- Covers the electronics box of a small outdoor robot. It comes off to reach the battery and the board.
- Box: 221 x 110 outside, walls 2.4, flat rim.
- In each corner a post 9 square, centred 6 in from both outer faces, has an M3 thread level with the rim.
- Wiring and switches come up to 10 below the rim.
- The box is printed, so its length can be some tenths of a millimetre out.
- No load beyond handling. Dry weather only, so no seal is asked for.
- Printer bed: 250 x 210. Ten lids a year.

With no load and no seal to compress, a flat PETG plate 2.4 mm thick is enough. At 221 x 110 mm it fits the bed in one piece. It lies on its top, so the outer face is smooth and the lips print upward without support.

Four lips, each 2 mm thick and 4 mm deep, drop inside the walls with 0.3 mm of play. They place the lid before any screw goes in and keep the long walls from bowing inward. They stop 12 mm from the corners, which clears the posts, and stay well above the wiring. Their lower edges are chamfered 0.5 mm to find the box.

The screws stand 209 mm apart along the lid, and both prints vary in length. The holes are therefore 3.6 mm rather than the usual 3.4 mm for M3.

The model, in CadQuery:

```python
"""Lid, drawn in the robot's coordinates. The result has its lips down, as it sits on the box, and is turned over to print.

Its origin is the middle of the box's underside, 78 below the rim; x runs along the lid.
"""

import cadquery as cq

LEAD = 0.5  # lead-in chamfer
COARSE_M3 = 3.6  # ISO 273 coarse, for screws that stand far apart
BOX_X0 = 121
BOX_X1 = 231
BOX_Y0 = 60
BOX_Y1 = 281
BOX_Z0 = 83
BOX_Z1 = 161
BOX_WALL = 2.4
LID_T = 2.4
LID_INSET = 6

# the lid's length lies along the robot's y
length, width, rim = BOX_Y1 - BOX_Y0, BOX_X1 - BOX_X0, BOX_Z1 - BOX_Z0
inset, post = BOX_WALL + 0.3, 2 * LID_INSET
lip_x, lip_y = length / 2 - inset - 1, width / 2 - inset - 1

lid = (
    cq.Workplane("XY", origin=(0, 0, rim))
    .box(length, width, LID_T, centered=(True, True, False))
    .edges("|Z")
    .fillet(1)
)

# lips
lips = (
    cq.Workplane("XY", origin=(0, 0, rim))
    .pushPoints([(0, -lip_y), (0, lip_y)])
    .rect(length - 2 * post, 2)
    .pushPoints([(-lip_x, 0), (lip_x, 0)])
    .rect(2, width - 2 * post)
    .extrude(-4)
    .faces("<Z")
    .edges()
    .chamfer(LEAD)
)

result = (
    lid.union(lips)
    .faces(">Z")
    .workplane(origin=(0, 0, rim + LID_T))
    .rarray(length - 2 * LID_INSET, width - 2 * LID_INSET, 2, 2)
    .hole(COARSE_M3, LID_T)
)
```
